A robot reverses under a parked medicine cabinet and needs a mark to steer by. Its rear scanner looks out level, through a window from 223 to 248 mm above the floor. The mark hangs on the middle of the cabinet's rear face. It must stand in the beam while the cabinet is parked and out of it while it is carried, 26 mm higher.

The heights on the cabinet are given at the lift's upper stop, 1 mm above where it is carried. The rear panel's lower edge is at 402 mm. It has M4 nuts 18 mm either side of the middle, at 411 and 448 mm. A charging flap begins 36 mm to one side. When the cabinet is set down, the robot's base, 215 mm high, is still underneath. Trolleys and feet will hit the mark: allow 200 N at its lower edge. One per cabinet, 200 a year.

The lower edge has a narrow window. Carried, it must be above 248 mm. Parked, it hangs 26 mm lower and must reach well into the beam yet clear the base at 215 mm. I put it at 252 mm at the upper stop, so at 251 mm when carried, 3 mm over the beam. Parked it hangs at 225 mm, across nearly the whole beam and 10 mm above the base.

A flat strip does the job, laser-cut from S235 and painted a light silver. It is 52 mm wide, which clears the flap by 10 mm, and 207 mm long, up past the upper screws.

The kick sets the thickness. 200 N acts 159 mm below the lower screws, where two 4.5 mm holes leave 43 mm of width. At 5 mm that is 178 MPa, under the steel's 235. At 4 mm it would be 277 MPa, and the mark would stay bent and mislead the robot. The corners are rounded to 4 mm, because it hangs at shin height. That isn't enough: the laser leaves the edges round both faces square, and they could cut a shin or a hand. So they are rounded to 0.5 mm, front and back, before the strip is painted.

CAD program (build123d, mm):

```python
"""Docking flag."""

import math
from build123d import *

SIDES = (1, -1)
CLEAR = {3: 3.4, 4: 4.5, 5: 5.5, 6: 6.6, 8: 9, 10: 11}
CAB_Y = 375
FLAG_W, FLAG_T, FLAG_Z, FLAG_SCREW_X, FLAG_SCREW_Z = 52, 5, (252, 459), 18, (411, 448)
FLAG_EDGE = 0.5  # the edges round both faces are rounded before painting, as shins and hands meet them
X, Y, Z = Vector(1, 0, 0), Vector(0, 1, 0), Vector(0, 0, 1)


def at(x, y, z, up=Z, along=None):
    """A place whose z points along up."""
    return Plane((x, y, z), x_dir=along or (Y if abs(up.X) > 0.99 else X - up * up.X), z_dir=up).location


def facing(y):
    """The plane of x and z at y; it looks to the front."""
    return Plane.XZ.offset(-y)


def corners(points):
    """Each corner of a polygon, with its radius and the ways in and out."""
    spots = [Vector(p[0], p[1]) for p in points]
    return [(v, p[2] if len(p) > 2 else 0, (v - spots[k - 1]).normalized(), (spots[(k + 1) % len(spots)] - v).normalized()) for k, (p, v) in enumerate(zip(points, spots))]


def outline(*points):
    """A face through (x, y) or (x, y, corner radius), anticlockwise."""
    runs = []
    for v, r, a, b in corners(points):
        half = math.radians(a.get_angle(b)) / 2
        runs.append((v - a * r * math.tan(half), v + (b - a).normalized() * r * (1 / math.cos(half) - 1), v + b * r * math.tan(half)) if r else (v, None, v))
    edges = []
    for (start, mid, end), (onward, _, _) in zip(runs, runs[1:] + runs[:1]):
        edges += [Edge.make_three_point_arc(start, mid, end)] if mid is not None else []
        edges += [Edge.make_line(end, onward)] if (onward - end).length > 1e-6 else []
    return Face(Wire(edges))


def oblong(half_x, half_y, r=0, x=0, y=0):
    return [(x + sx * half_x, y + sy * half_y, r) for sx, sy in ((1, -1), (1, 1), (-1, 1), (-1, -1))]


def holes(d, places, depth=12):
    with Locations(*places):
        Hole(d / 2, depth)


FLAG_SCREWS = [at(sx * FLAG_SCREW_X, CAB_Y + FLAG_T, z, Y) for z in FLAG_SCREW_Z for sx in SIDES]

with BuildPart() as part:
    extrude(facing(CAB_Y) * outline(*oblong(FLAG_W / 2, (FLAG_Z[1] - FLAG_Z[0]) / 2, 4, y=sum(FLAG_Z) / 2)), -FLAG_T)
    rims = part.edges().group_by(Axis.Y)
    fillet(rims[0] + rims[-1], FLAG_EDGE)
    holes(CLEAR[4], FLAG_SCREWS)

result = part.part
```
